A foot lever hangs flat under a robot's base plate and turns 20° to release the brakes. Two identical bushes carry it: one at its pivot, the other 142 mm away in a curved slot whose ends stop it.

- The lever is 3 mm thick; pivot hole and slot are both 8.3 mm wide.
- Above is the plate's flat underside, with an M4 thread at each bush.
- The M4 screws have heads 7.6 mm across and 2.2 mm high.
- Motor tails lie 8.5 mm below the plate near the pivot.
- A shoe pushes with about 5 N, 166 mm from the pivot.
- The lever must stay free when the screws are tight. Dry indoor use, no upkeep.
- Ten a year.

Tightening the screw must clamp the bush and not the lever. The 8 mm body is therefore 3.4 mm long, which leaves the 3 mm lever 0.4 mm of play under the plate. Across, it has 0.3 mm in its hole.

A 15 mm flange holds the lever up, overlapping the edge of the hole by more than 3 mm all round. It is only 1.6 mm thick: flange, body and screw head add up to 7.2 mm, which stays 1.3 mm above the motor tails.

At the end of the slot the bush takes 5 × 166 / 142, about 6 N, so strength decides nothing. Brass is chosen because it runs dry against the aluminium or steel of a lever and turns cleanly from bar. The bore is 4.5 mm for the M4 screw, and the leading edge has a 0.3 mm chamfer.

The model, in OpenSCAD:

```openscad
// Release bush.

$fn = 96;

CLEAR_4 = 4.5;  // M4, ISO 273, medium
EDGE = 0.3;
RELEASE_T = 3;
SLIDER_D = 8;
SLIDER_L = RELEASE_T + 0.4;
SLIDER_FLANGE_D = 15;
SLIDER_FLANGE_T = 1.6;

module bush() {
    rotate_extrude()
        polygon([
            [CLEAR_4 / 2, -SLIDER_FLANGE_T],
            [SLIDER_FLANGE_D / 2, -SLIDER_FLANGE_T],
            [SLIDER_FLANGE_D / 2, 0],
            [SLIDER_D / 2, 0],
            [SLIDER_D / 2, SLIDER_L - EDGE],
            [SLIDER_D / 2 - EDGE, SLIDER_L],
            [CLEAR_4 / 2, SLIDER_L]
        ]);
}

bush();
```
